Inside a machine base, one bay holds mains switchgear and the next one doesn't. This part closes the way between them and lets cables through.

Sizes are from the opening's lower front corner:
- The opening is 880 mm wide and 579 mm high. It is framed by steel tubes at the sides and top and by a sheet floor below.
- The side facing the low bay lies flush with the tubes.
- Five cable bundles pass through rubber grommets for 40 mm holes, 33.5 mm up, at 190, 250, 310, 440 and 540 mm.
- Two cable shelves, each 266 mm long and loaded with 50 N, are welded to the switchgear side, 522.5 mm up, centred at 475 and 743 mm.
- It never has to come out.
- Yearly need: 20.

This is a barrier with little load, so thin sheet will do if its edges are stiff. I use 1.5 mm DC01, laser-cut and folded into a shallow tray. Its face is 878 x 577 mm, and four 15 mm flanges point into the switchgear bay. They stiffen the sheet's edges and give the side welds an edge to lie along. The flanges stop 3 mm short of each corner, so that they fold without colliding.

At the opening's full 880 x 579 mm the panel would have no clearance. A welded frame can easily close in by a millimetre, and then the panel wouldn't go in between the posts. So it is 2 mm smaller each way, which leaves 1 mm all round for the side welds to bridge. Along the top and the floor this stays open, as a slit too narrow for a finger. The holes keep their places in the opening.

The five 40 mm holes are cut in the same laser run. Their lower edges lie 12.5 mm above the panel's edge. That is clear of the bend, which takes up 3 mm, so the sheet stays flat where a grommet grips it.

There are no screw holes. The panel is welded to the posts and never comes out, so nobody can leave the switchgear open to the next bay.

The model, in build123d:

```python
"""Riser panel. Shuts the switchgear off from the low bay.

The origin is the middle of the face toward the low bay: x runs to the back, y up and z into the low bay.
The opening's lower front corner is at (-440, -289.5, 0).
"""

from build123d import *

UP, DOWN = Vector(0, 0, 1), Vector(0, 0, -1)
RIGHT = Vector(1, 0, 0)
BACK = Vector(0, 1, 0)
ORIGIN = [(0, 0, 0)]
CUT = Mode.SUBTRACT
DEPTH = 1000
UNDERSIDE = 130
DECK = 850
DECK_T = 20
TUBE = 60
SHEET = 1.5
GROUND_DECK_T = DECK_T - 0.5  # the process deck is ground flat on top
SILL = UNDERSIDE + TUBE
HIGH_TOP = DECK - GROUND_DECK_T
SPAN = DEPTH - 2 * TUBE
RETURN = 15
WELD_GAP = 1  # all round the panel, as a welded frame can close in
FLOOR = SILL + SHEET
RISER_H, RISER_GROMMETS, RISER_GROMMET_Z = HIGH_TOP - TUBE - FLOOR, {"post": 250, "signals": 310, "links": 370, "carousel": DEPTH / 2, "air": 600}, 225
GROMMET_HOLE = 40


def at(origin, z=UP, x=None):
    """A place with its z axis, and if it matters its x axis, along the given ways."""
    return Plane(origin, x_dir=x or (BACK if abs(Vector(z).X) > 0.9 else RIGHT), z_dir=z).location


def rod(d, length, points=ORIGIN, way=UP, mode=Mode.ADD):
    with Locations(*[at(p, way) for p in points]):
        Cylinder(d / 2, length, align=(Align.CENTER, Align.CENTER, Align.MIN), mode=mode)


def drill(d, depth, points=ORIGIN, way=DOWN):
    """Plain holes; at a thread's diameter, holes that are tapped right through."""
    rod(d, depth, points, way, CUT)


def folded(plane, points, length, t=SHEET):
    """Sheet folded along a middle line, with an inside radius of one thickness."""
    with BuildSketch(plane) as section:
        with BuildLine():
            FilletPolyline(*points, radius=1.5 * t)
        trace(line_width=t)
    extrude(section.sketch, length / 2, dir=plane.z_dir, both=True)


def tray(width, height, depth=RETURN, t=SHEET):
    """A panel with its face on z = 0 and four flanges behind it."""
    for plane, across, along in ((Plane.XZ, width, height), (Plane.YZ, height, width)):
        half = (across - t) / 2
        folded(plane, [(-half, -depth), (-half, -t / 2), (half, -t / 2), (half, -depth)], along - 4 * t, t)


with BuildPart() as part:
    tray(SPAN - 2 * WELD_GAP, RISER_H - 2 * WELD_GAP)
    drill(GROMMET_HOLE, SHEET, [(y - DEPTH / 2, RISER_GROMMET_Z - FLOOR - RISER_H / 2, 0) for y in RISER_GROMMETS.values()])

result = part.part
```
